- Slices the left bank of a ditch and carries digging load from the bucket's base edge up to a hollow cross beam.
- Datum: nose of the base edge, at its underside, mid-width; x across, y back, z up.
- Base edge: 15 mm thick, 120 mm long, its top bevelled over the first 15 mm. The cutter stands on it.
- Bank face: leans out 29° from upright, from x = −81 at z = 0.
- Beam end: upright, at x = −225. Outline (y, z): (262, 347), (322, 359), (366, 322), (398, 259), closed below by a 6 mm roof whose underside falls 33° through (333, 288). It is welded all round. An 8 mm gusset stands on its front cover at y = 292 to 300, and is welded to the cutter up to z = 371.
- A 6 mm side plate continues behind the cutter, flush outside.
- Load: 10 kN on one tooth tip at (−111, −8), 45° back and down; no yield at 1.5 times. Assume no help from the side plate against bending in the cutter's own plane; the rest of the scoop holds it sideways.
- Stony clay. 1,500 a year.

One bar must be both a cutting edge and the main strut. At the top of the slope the tip load gives about 4.6 kN·m. A bar 10 mm thick and nearly 90 mm wide has a modulus of about 12,600 mm³, so it sees 365 MPa, or 550 MPa at proof. S355 would yield; wear steel of 450 HB holds, and it keeps its edge in flints.

The bar is laser cut and bent once, by 29°, so that its top becomes an upright cheek without a seam. The inside radius is 30 mm, three thicknesses, as wear plate needs.

The cheek stands at least 7 mm past the beam's covers, which leaves room for a 6 mm fillet. Its rear tail stands outside the slope and will groove a deep bank.

The front edge has a 6 mm bevel on the inside, leaving a 4 mm land at the bank. At the foot, a heel drops 8 mm behind the base edge and locates the bar.

CAD program (FreeCAD, mm):

```python
"""Left side cutter. Lies on its outer face; the cheek is bent up, and the front edge is bevelled on the inside.

Here x runs back from the nose of the base edge, y up the slope from the level of its underside, and z inward from the bank face.
"""

from math import cos, radians, tan
import FreeCAD as App
import Part
from FreeCAD import Vector

EDGE_L = 120
EDGE_T = 15
BEVEL_L = 15
LEAN = 29  # degrees from upright
KNEE_Z = 278  # where the leaning outer face meets the cheek's
SIDE_LIP = 8  # how far the heel drops below the top of the base edge
CUTTER_T, CUTTER_BEVEL = 10, 6
CUTTER_BEND_R = 30
CUTTER_KNEE_Y = 224
CUTTER_HEEL_Y, CUTTER_ELBOW = 146, (156, 62)
NOTCH_Y = 333  # where cutter, side plate and roof meet
CHEEK_CORNERS = [(258, 378), (332, 374), (374, 324), (413, 254)]
CHEEK_TAIL_Y, CHEEK_R = 403, 8
BEND_K = 0.43  # neutral layer in bends of 1 to 3 thicknesses
ROOF_SLOPE = 33
COS = cos(radians(LEAN))
KNEE_HALF = (CUTTER_BEND_R + CUTTER_T) * tan(radians(LEAN / 2))
KNEE_START, NOTCH_Z = KNEE_Z / COS - KNEE_HALF, KNEE_Z + KNEE_HALF
KNEE_FLAT = radians(LEAN) * (CUTTER_BEND_R + BEND_K * CUTTER_T)


def on_side(y, z):
    """A place on the leaning outer face, in the plane of the plate."""
    return Vector(y, z / COS, 0)


def under_roof(y):
    """Height of the roof's underside."""
    return NOTCH_Z - (y - NOTCH_Y) * tan(radians(ROOF_SLOPE))


def at_knee(start, end_y):
    """Where a straight edge of the cutter, which leaves the bend at end_y, enters it."""
    return Vector(end_y - (end_y - start.x) * KNEE_FLAT / (KNEE_START + KNEE_FLAT - start.y), KNEE_START, 0)


TOE, HEEL, ELBOW = on_side(BEVEL_L, EDGE_T), on_side(CUTTER_HEEL_Y, EDGE_T - SIDE_LIP), on_side(*CUTTER_ELBOW)
KNEE_FRONT, KNEE_REAR = at_knee(TOE, CUTTER_KNEE_Y), at_knee(ELBOW, NOTCH_Y)
CUTTER_BAR = [TOE, Vector(EDGE_L, TOE.y, 0), Vector(EDGE_L, HEEL.y, 0), HEEL, ELBOW, KNEE_REAR, KNEE_FRONT]  # its heel hooks behind the base edge


def polygon(corners):
    """A closed wire through the corners."""
    return Part.makePolygon(corners + corners[:1])


def cheek_outline():
    """The cutter's upright part, with the end of the bend at y = 0."""
    corners = [(CUTTER_KNEE_Y, NOTCH_Z), (NOTCH_Y, NOTCH_Z), (CHEEK_TAIL_Y, under_roof(CHEEK_TAIL_Y)), *CHEEK_CORNERS[::-1]]
    return polygon([Vector(y, z - NOTCH_Z, 0) for y, z in corners])


def knee_section(step):
    """The cutter's cross-section at a step of the bend."""
    front, rear = (start.x + (end - start.x) * step / 2 for start, end in ((KNEE_FRONT, CUTTER_KNEE_Y), (KNEE_REAR, NOTCH_Y)))
    corners = [(front, 0), (rear, 0), (rear, CUTTER_T), (front, CUTTER_T)]
    section = polygon([Vector(x, 0, z) for x, z in corners])
    section.Placement = knee[step]
    return section


radius = CUTTER_BEND_R + CUTTER_T
knee = [
    App.Placement(Vector(0, KNEE_START, 0), App.Rotation(Vector(1, 0, 0), LEAN * step / 2), Vector(0, 0, radius))
    for step in range(3)
]

front_edge = TOE - KNEE_FRONT
inward = front_edge.cross(Vector(0, 0, -1)).normalize()
corner = KNEE_FRONT + Vector(0, 0, CUTTER_T)
bevel = Part.Face(
    polygon([corner, corner - Vector(0, 0, CUTTER_BEVEL), corner + inward * CUTTER_BEVEL])
).extrude(front_edge)

bend = Part.makeLoft([knee_section(step) for step in range(3)], True, False, False, 8)

cheek = Part.Face(cheek_outline()).extrude(Vector(0, 0, CUTTER_T))
rounded = [
    e for e in cheek.Edges
    if e.BoundBox.ZLength > 1 and (e.BoundBox.YMin > 1 or e.BoundBox.XMin > CHEEK_TAIL_Y + 1)
]
cheek = cheek.makeFillet(CHEEK_R, rounded)
cheek.Placement = knee[-1]

bar = Part.Face(polygon(CUTTER_BAR)).extrude(Vector(0, 0, CUTTER_T))
result = bar.cut(bevel).fuse(bend).fuse(cheek)
Part.show(result)
```
